A swinging track arm sits on a hollow steel hub that leaves a gearbox through a lip seal. The sleeve is what that seal runs on.

- Hub: 40 mm diameter, swings at 15 degrees a second at most.
- It fills the 22 mm between the inner rings of two ball bearings, 40 mm bore and about 47 mm over their shoulders, and is clamped between them.
- Lip seal for a 47 mm shaft, 7 mm wide, from 6 to 13 mm off the gearbox end. It is already in place when the sleeve is pushed through it from outside, gearbox end first.
- Mud and water stand at the other end. They must not creep in between sleeve and hub either; O-rings of 40 × 1.5 mm are in stock for that.
- The O-ring is pushed in from the outer end, with the sleeve already in place.
- 400 a year.

Two leaks have to be stopped: under the lip and along the hub. The outside is 47 mm for the lip, in 304 stainless, which doesn't rust into a rough track. At 15 degrees a second it needs no hardening. Turned from tube, the part wastes little metal.

The bore is 40.05 mm, so it slides on, and the length is the 22 mm gap.

The gearbox end has to open the lip on the way in. A free lip for a 47 mm shaft is a millimetre or more under size, so a plain 0.3 mm chamfer, which leaves an edge of 46.4 mm, could cut or fold it. This end therefore has a 20 degree cone from 47 down to 43.5 mm, with its edges polished round. The cone is (47 − 43.5) / 2 / tan 20° = 4.8 mm long and ends short of the seal, which starts at 6 mm.

For the second leak, the outer end has a rebate 42.3 mm in diameter and 3 mm deep. Its radial room is (42.3 − 40) / 2 = 1.15 mm, which squeezes the 1.5 mm ring by 0.35 mm, or 23%. Water from outside presses the ring against the rebate's floor.

The ring measures 43 mm outside before it goes in. The rebate therefore opens at 43.3 mm and narrows by a 20 degree cone, 1.4 mm long, so the ring is led in and not cut.

CAD program (FreeCAD, mm):

```python
"""Seal sleeve."""

import math
import FreeCAD as App
import Part
from FreeCAD import Vector

SLEEVE_L = 22
SLEEVE_REBATE = (42.3, 3)
RING_LEAD, RING_LEAD_ANGLE = 0.5, 20  # the O-ring's lead-in cone in the rebate (ISO 3601-2), with its edges polished round
RING_LEAD_L = RING_LEAD / math.tan(math.radians(RING_LEAD_ANGLE))
LIP_LEAD_D, LIP_LEAD_ANGLE = 43.5, 20  # small end of the cone that opens the seal's lip, with its edges polished round
LIP_LEAD_L = (47 - LIP_LEAD_D) / 2 / math.tan(math.radians(LIP_LEAD_ANGLE))


def half_section(profile):
    """The face of a profile of (diameter, z) or (diameter, z, chamfer)."""
    points = [Vector(p[0] / 2, 0, p[1]) for p in profile]
    corners = []
    for k, p in enumerate(points):
        size = profile[k][2] if len(profile[k]) > 2 else 0
        corners += [p + (q - p).normalize() * size for q in (points[k - 1], points[(k + 1) % len(points)])] if size else [p]
    return Part.Face(Part.makePolygon(corners + corners[:1]))


def turned(*profile):
    """Revolves a profile about Z."""
    return half_section(profile).revolve(Vector(0, 0, 0), Vector(0, 0, 1), 360)


d, deep = SLEEVE_REBATE
result = turned(
    (40.05, 0, 0.3),
    (LIP_LEAD_D, 0),
    (47, LIP_LEAD_L),
    (47, SLEEVE_L, 0.3),
    (d + 2 * RING_LEAD, SLEEVE_L),
    (d, SLEEVE_L - RING_LEAD_L),
    (d, SLEEVE_L - deep),
    (40.05, SLEEVE_L - deep),
)
Part.show(result)
```
